This is the top one of two parallel links that form the crank of a vacuum gate valve and multiply the stem's short stroke. From its fixed pivot, it takes 4 mm pins at 0, 20, 39 and 66 mm on one straight line: pivot, drive, spacer and output; their heads, 6 mm across and 1 mm high, lie on its outer face. If the valve stalls, the drive pin pushes square to the link with 450 N, held at the two end pins. On the inner side, the 6 mm head of another pin swings past with its centre 9.7 mm along the link and only 7.9 mm from its centreline, on the left as seen from the outer face, looking from pivot to output. It works in high vacuum, almost dry, and 400 are needed a year.

Bending decides the material. The moment at the drive pin is 450 × 20 × 46 / 66 = 6,300 N·mm. The section there is 10 mm wide and 2.4 mm thick with a 4 mm hole, which gives 168 MPa. That is too near the yield of 304, about 205 MPa, so I use 17-4PH, bought already aged so that it needs no heat treatment after milling.

The bar is 4 mm thick, and the outer face is cut down to 2.4 mm round each pin. The 1 mm heads then end below the face. One cut runs from the pivot to just past the drive pin; beyond it, the spans between the pins keep their full thickness.

The passing pin head reaches to 7.9 − 3 = 4.9 mm from the centreline, and the plain edge is at 5 mm, so they would touch. A shallow scallop, 1 mm deep and centred 10 mm along, gives 0.9 mm of clearance. The moment is only half as large there.

All four eyes are reamed, and the link is tumbled.

CAD program (OpenSCAD, mm):

```openscad
/*
Upper link top. Level 1 lies above the other links, -1 below; the reliefs take the pin heads at level 1, and the pins' retaining rings at level -1.
*/

$fn = 96;

UPPER_L = 66;
DRIVE_AT = 20;
SPACER_AT = 39;
LINK_W = 10;
UPPER_T = 4;
UPPER_EYE_T = 2.4;
RELIEF_W = 10;
SCALLOP = [10, 5, 1];
LINK_PIN = 4;

level = 1;
eps = 0.01;

// A rectangle between two pairs of limits.
module field(x0, x1, y0, y1) {
    translate([min(x0, x1), min(y0, y1)])
        square([abs(x1 - x0), abs(y1 - y0)]);
}

// A flat link from its first eye along x, about its middle plane.
module link(length, width, thickness, pin) {
    linear_extrude(thickness, center = true)
        difference() {
            hull()
                for (x = [0, length])
                    translate([x, 0]) circle(d = width);
            for (x = [0, length])
                translate([x, 0]) circle(d = pin);
        }
}

difference() {
    link(UPPER_L, LINK_W, UPPER_T, LINK_PIN);

    for (x = [DRIVE_AT, SPACER_AT])
        translate([x, 0, 0])
            cylinder(h = UPPER_T + 2 * eps, d = LINK_PIN, center = true);

    // room for the stem pin
    translate([SCALLOP[0], LINK_W / 2 + SCALLOP[1] - SCALLOP[2], 0])
        cylinder(h = UPPER_T + 2 * eps, r = SCALLOP[1], center = true);

    // reliefs, leaving UPPER_EYE_T under them and running out past the face
    translate([0, 0, level * UPPER_EYE_T])
        linear_extrude(UPPER_T, center = true) {
            field(-LINK_W, DRIVE_AT + RELIEF_W / 2, -LINK_W, LINK_W);
            field(SPACER_AT - RELIEF_W / 2, SPACER_AT + RELIEF_W / 2, -LINK_W, LINK_W);
            field(UPPER_L - RELIEF_W / 2, UPPER_L + LINK_W, -LINK_W, LINK_W);
        }
}
```
